The left end of a model car's rear axle needs a support on the deck. The axle's axis is the datum, and it runs level, 10 mm above the deck.

A shielded ball bearing, 4 × 9 × 4 mm, goes in from the wheel side and ends flush with that face. Its outer ring must be held, and its inner ring, 5.6 mm across, must turn free. The axle passes the bearing by 1 mm. Two M3 × 8 screws come up through the 1.5 mm deck, 8.5 mm ahead of the axis and 8.5 behind, 4 mm outboard of the wheel-side face.

The bearing presses down or up with as much as 30 N. A separate support holds the other end of the axle at the same height, so the two must agree closely. One off.

Height over the deck is what counts, because an error here tilts the axle. Outline and bearing seat are therefore milled in one set-up from 6061-T6.

The seat is 8.99 mm across for a light press fit and 4 mm deep, with a 0.3 mm lead-in. Behind it a 7.6 mm bore leaves a shoulder that touches only the outer ring and gives the axle's end room to turn.

The block is 24 mm long, 17 high and 8 thick, so the deck screws come up through the middle of its thickness. Their threads are 8 mm deep and pass beside the bearing with 2.8 mm of metal between. There is 2.5 mm over the bearing, ample for 30 N. The upper corners are rounded at 5 mm.

CAD program (build123d, mm):

```python
"""Bearing block. The axle is the z axis, and the seat opens at z = 0."""

from build123d import *

SIDES = (1, -1)  # ahead of the axle, behind it
PITCH = {2: 0.4, 3: 0.5}  # ISO metric coarse threads
LEAD_IN = 0.3
SHEET = 1.5
BASE_Z = 20.5
DECK_Z = BASE_Z + SHEET
TYRE_D = 64
AXLE_Z = TYRE_D / 2
BEARING_D = 9
BEARING_W = 4
SHOULDER_D = 7.6
SEAT_D = BEARING_D - 0.01  # a light press fit
BLOCK_THREAD = 8
BEARING_BLOCK, BEARING_BLOCK_R, BEARING_BLOCK_FEET = (24, 17, 8), 5, 17
DECK_LEVEL = DECK_Z - AXLE_Z
HANGING = (Align.CENTER, Align.CENTER, Align.MAX)


def at(origin, z=(0, 0, 1), x=None):
    """A place whose z axis points along z."""
    return Plane(origin, x_dir=x, z_dir=z).location


def sink(d, depth):
    """A flat-bottomed hole down from each current location."""
    Cylinder(d / 2, depth, align=HANGING, mode=Mode.SUBTRACT)


def tap(d, depth):
    """A blind tapped hole down from each current location, drilled three pitches deeper."""
    sink(d, depth)
    sink(d - PITCH[d], depth + 3 * PITCH[d])


def bearing_block_outline():
    width, height, _ = BEARING_BLOCK
    with BuildSketch() as outline:
        with Locations((0, DECK_LEVEL)):
            Rectangle(width, height, align=(Align.CENTER, Align.MIN))
        fillet(outline.vertices().group_by(Axis.Y)[-1], BEARING_BLOCK_R)
    return outline.sketch


outline, thickness = bearing_block_outline(), BEARING_BLOCK[2]
with BuildPart() as block:
    extrude(outline, -thickness)
    Hole(SHOULDER_D / 2)
    CounterSinkHole(SEAT_D / 2, SEAT_D / 2 + LEAD_IN, BEARING_W, 90)  # seat for a bearing 684
    with Locations(*[at((side * BEARING_BLOCK_FEET / 2, DECK_LEVEL, -thickness / 2), (0, -1, 0)) for side in SIDES]):
        tap(3, BLOCK_THREAD)

result = block.part
```
